A mower's cutter motor hangs in a cup that moves up and down through the floor. Below it is wet, above it dry.

Datum: spindle axis, z = 0 at the motor's mounting face; angles from x.

1. Motor: 57 mm across, 46 mm high, centring boss 25 x 2 mm, four M4 screws at radius 19.5, with O-rings under their heads. It needs air. Shaft 8 mm, downward, with a seal 8 x 22 x 7 at z = -10 to -3.
2. Two 8 mm guide rods at radius 48, at 90 and 220 degrees, start at z = -5. They must be parallel.
3. Lift nut at (-48, 0), seat at z = 36, body 10.2 mm, screws at y = ±8. Its 8 mm lead screw reaches down to z = -5 at the top of the travel. Force up to 120 N.
4. Sensor magnet at (46, 0), z = 39.
5. Bellows cuff, 124 mm inside, at z = -9.4 to -2.4, with a band.
6. A blade shield is screwed on from below, at radius 46, 65 degrees and every 90.
7. At the top of its travel it stops against a plate at z = 50.
8. 100,000 a year.

Everything that enters this part from below must end blind or be sealed, or the dry side floods. The shield's screws therefore go into closed posts, and the sockets for rods and nut open only upward. Only the shaft and the motor's four screws pass through. The shaft's seal sits under the motor, and the screws seal under their heads.

I mould it in PA6-GF30, which holds pressed-in rods and stays stiff beside a warm motor. Moulded holes aren't parallel enough for the rods, so their 16 mm deep sockets are moulded undersize and reamed together in one jig.

The motor stands in a cup with 0.4 mm of play at its foot. Six slots, 20 mm wide, let air reach it, and start 12 mm above its face. The cup's rim at z = 50 is the upper stop. The nut pushes 48 mm off centre, so seven ribs tie cup, rod sockets and outer rim together over a 3 mm floor. A bead above the cuff keeps bellows and band from slipping off.

CAD program (CadQuery, mm):

```python
"""Carriage. Watertight motor cup that the lead screw lifts, with a beaded rim for the bellows; the rods' sockets are reamed.
The motor's mounting face, z = 0 in the brief, lies at z = 110 here."""

import math
import cadquery as cq

WALL = 3
THIN = 2.4
RIB = 1.8
DRAFT = 1
PILOT = 3.3
CLEAR = 4.6
BOSS = 8.6
SMALL_PILOT = 2.3
SMALL_BOSS = 6.2
GRIP = 12.5  # depth of the pilot holes for 4.2 mm screws; those beside the nut are only 8 deep
SHIELD_Z = 99
SHIELD_SCREW_R = 46
CUFF = 7
SQUEEZED = 1.6
CARRIAGE_R = 62
MOTOR_Z = 110
MOTOR_D = 57
MOTOR_SCREW_R = 19.5
SPINDLE_SEAL = (8, 22, 7)
ROD_R, ROD_ANGLES, ROD_D, ROD_Z, ROD_SOCKET, NUT_X, NUT_Z = 48, (220, 90), 8, (105, 195), 16, -48, 146  # the rod at 220 degrees stands nearer the lead screw
FRAME_Z = 163
ROD_SEAT = 7.95
HOME_AT = (46, 0)
HOME_Z = 149
CUP_SLOT = (20, 122)


def lean(height, degrees=DRAFT):
    """What a drafted face gains over its height."""
    return abs(height) * math.tan(math.radians(degrees))


def polar(radius, degrees):
    return radius * math.cos(math.radians(degrees)), radius * math.sin(math.radians(degrees))


def circle_of(radius, count, start=0):
    return [polar(radius, start + 360 * k / count) for k in range(count)]


def pin(at, d, root, tip, draft=DRAFT):
    """A round post or core of diameter d at its tip, wider toward its root."""
    direction = cq.Vector(0, 0, math.copysign(1, tip - root))
    return cq.Solid.makeCone(d / 2 + lean(tip - root, draft), d / 2, abs(tip - root), cq.Vector(at[0], at[1], root), direction)


def cored(at, d, mouth, end):
    """A moulded hole with the least draft; its diameter is d just inside its mouth."""
    return pin(at, d - 2 * lean(abs(end - mouth) - 4, 0.55), mouth, end, 0.55)


def stilt(at, root, top, d, pilot, grip):
    """A tall screw post, cored from behind its floor: what is added, and what is cored out."""
    return pin(at, d, root, top, 2), [cored(at, pilot, top, top - grip), pin(at, d - 3.4, root - 3, top - grip - 2, 2)]


RODS, SHIELD_SCREWS = [polar(ROD_R, a) for a in ROD_ANGLES], circle_of(SHIELD_SCREW_R, 4, 65)
NUT_SCREWS, CARRIAGE_Z = [(NUT_X, -8), (NUT_X, 8)], SHIELD_Z + SQUEEZED
reamed = True

low, r, top, seal, seal_z = CARRIAGE_Z, MOTOR_D / 2 + 0.4, FRAME_Z - WALL, SPINDLE_SEAL[1] / 2, MOTOR_Z - 3 - SPINDLE_SEAL[2]
floor, cuff, socket, cove = low + WALL, low + CUFF, ROD_Z[0] + ROD_SOCKET, THIN / 2
rim = [(CARRIAGE_R - 0.1, low), (CARRIAGE_R, cuff), (CARRIAGE_R + 1, cuff + 1), (CARRIAGE_R + 0.9, cuff + 2.4), (CARRIAGE_R - 2.4, cuff + 2.4), (CARRIAGE_R - 2.6, floor)]
points = [
    (5, seal_z - 2), (seal + 2.4, seal_z - 2), (seal + 3, MOTOR_Z - WALL), (r + 0.3, MOTOR_Z - WALL), (r + 0.5, low), *rim, (r + 3.4, floor),
    (r + 2.8, top), (r + 0.6, top), (r, MOTOR_Z), (12.6, MOTOR_Z), (12.6, MOTOR_Z - 2.2), (seal, MOTOR_Z - 2.8), (seal, seal_z), (5, seal_z),
]

# half section, with coves where the walls meet the floors
section = (
    cq.Sketch()
    .polygon([*points, points[0]])
    .vertices(cq.selectors.BoxSelector((seal + 2, floor - 0.5, -1), (CARRIAGE_R - 2.5, MOTOR_Z + 1, 1)))
    .fillet(cove)
)
carriage = cq.Workplane("XZ").placeSketch(section).revolve(360, (0, 0, 0), (0, 1, 0))

# let air reach the motor
gain = lean(top - CUP_SLOT[1])
slot = (
    cq.Workplane("XY", origin=(r, 0, CUP_SLOT[1]))
    .rect(12 - 2 * gain, CUP_SLOT[0] - 2 * gain)
    .workplane(offset=top - CUP_SLOT[1])
    .rect(12, CUP_SLOT[0])
    .loft(ruled=True)
)
for a in range(0, 360, 60):
    carriage = carriage.cut(slot.rotate((0, 0, 0), (0, 0, 1), a))

# posts
post, holes = stilt(HOME_AT, low + 1, HOME_Z, BOSS, PILOT, GRIP)
posts = [
    post,
    pin((NUT_X, 0), 14.4, low + 1, NUT_Z, 0.55),
    *(pin(at, SMALL_BOSS - 0.6, low + 1, NUT_Z, 0.55) for at in NUT_SCREWS),
    *(pin(at, ROD_D + 6, low + 1, socket) for at in RODS),
    *(pin(at, BOSS, low + 1, low + GRIP + 2) for at in SHIELD_SCREWS),
]
for post in posts:
    carriage = carriage.union(post)

# drafted ribs from the cup to the rim, RIB thick at their tips
height, length = socket - low - 2, CARRIAGE_R - r - 4
gain = lean(height, 0.6)
rib = (
    cq.Workplane("XY", origin=((r + CARRIAGE_R) / 2, 0, low + 1))
    .rect(length + 2 * gain, RIB + 2 * gain)
    .workplane(offset=height)
    .rect(length, RIB)
    .loft(ruled=True)
)
for a in (*ROD_ANGLES, 25, 130, 180, 275, 310):
    carriage = carriage.union(rib.rotate((0, 0, 0), (0, 0, 1), a))

# moulded holes
holes += [
    *(cored(at, PILOT, low, low + GRIP) for at in SHIELD_SCREWS),
    *(cored(at, ROD_SEAT - 0.6, socket, floor) for at in RODS),
    cored((NUT_X, 0), 10.5, NUT_Z, floor),
    *(cored(at, SMALL_PILOT, NUT_Z, NUT_Z - 8) for at in NUT_SCREWS),
]
for hole in holes:
    carriage = carriage.cut(hole)

if reamed:
    carriage = carriage.cut(
        cq.Workplane("XY", origin=(0, 0, ROD_Z[0])).pushPoints(RODS).circle(ROD_SEAT / 2).extrude(ROD_SOCKET)
    )

# motor screws
carriage = carriage.cut(
    cq.Workplane("XY", origin=(0, 0, MOTOR_Z - WALL))
    .pushPoints(circle_of(MOTOR_SCREW_R, 4, 45))
    .circle(CLEAR / 2)
    .extrude(WALL)
)

result = carriage
```
